- The door of a drone's battery box. Crews open it many times a day, with wet hands and no tools.
- Datum: the top face of the box's floor, at the middle of the rear edge.
- The box is 153 mm wide outside. The frame's lower plate is 98.5 mm above the floor.
- Two corner posts stand at ±72 mm, each with an M3 thread facing rearwards, 87 mm up. Knurled M3 thumb screws fit them. The posts' rear faces, which the door lies against, are 5.5 mm in from the floor's rear edge.
- The floor is 3 mm thick and has two slots along its rear edge, centred at ±45 mm and 5.6 mm in from that edge, 22.8 mm long and 3.6 mm wide.
- A strap holds the battery, so the door carries only its own weight and knocks.
- It must not short a damaged lead.
- Splashes and vibration. 200 a year.

Only two screws should need turning, so the lower edge hooks in. Two tabs, 16 mm wide and 2.5 mm deep, stand in the floor's slots and end short of its underside. Two 3.4 mm holes at the top take the thumb screws.

To come off, the door must rise clear of the slots. I make it 95 mm high above the floor, which leaves 3.5 mm under the frame's plate: 2.5 mm for the tabs and 1 mm to spare. That gap stays open, so the door turns splashes but does not seal the box.

Phenolic laminate, 1.5 mm thick, insulates, is light and does not corrode. A router cuts the outline from sheet, with no tool to make for 200 a year. The inside corners beside the tabs have a 1.6 mm radius, which a 3 mm cutter can follow and which eases the stress where a tab might snap.

CAD program (OpenSCAD, mm):

```openscad
// Box back, drawn lying flat: x runs across, y up from the floor's top face, and z forwards from the door's outer face, 4 mm in from the floor's rear edge.

$fn = 96;

CLEARANCE = 210;  // ground to the underside of the battery box
M3_CLEAR = 3.4;
DECK_TOP = 314;
DECK_T = 2.5;
DECK_Z = DECK_TOP - DECK_T;
BOX_W = 153;
PANEL_T = 1.5;
FLOOR_T = 3;
POST = [6, 8];
BOX_Z = CLEARANCE + FLOOR_T;
BOX_H = DECK_Z - BOX_Z;
POST_X = BOX_W / 2 - PANEL_T - POST[0] / 2;
END_SCREWS = [22, 87];
TAB_L = 16;
TAB_H = 2.5;
DOOR_TAB_X = 45;

module rounded_rect(length, height, r) {
    offset(r = r)
        square([length - 2 * r, height - 2 * r], center = true);
}

// A flat plate with holes of one diameter at the given places.
module plate(thickness, d, places) {
    difference() {
        linear_extrude(thickness) children();
        for (p = places)
            translate(p) cylinder(d = d, h = 3 * thickness, center = true);
    }
}

DOOR_HOLES = [for (x = [-POST_X, POST_X]) [x, END_SCREWS[1]]];
PANEL_CORNER = 1.6;  // the router's inside corner

// A panel with tabs that stand in the floor
module tabbed(length, height, places) {
    offset(r = -PANEL_CORNER) offset(delta = PANEL_CORNER) {
        translate([0, height / 2]) rounded_rect(length, height, 1);
        for (x = places)
            translate([x, 0]) rounded_rect(TAB_L, 2 * TAB_H, 0.8);
    }
}

// The battery's door: with its two thumb screws out, its tabs lift out of the floor's slots
module box_back_face() {
    tabbed(BOX_W, BOX_H - TAB_H - 1, [-DOOR_TAB_X, DOOR_TAB_X]);
}

plate(PANEL_T, M3_CLEAR, DOOR_HOLES) box_back_face();
```
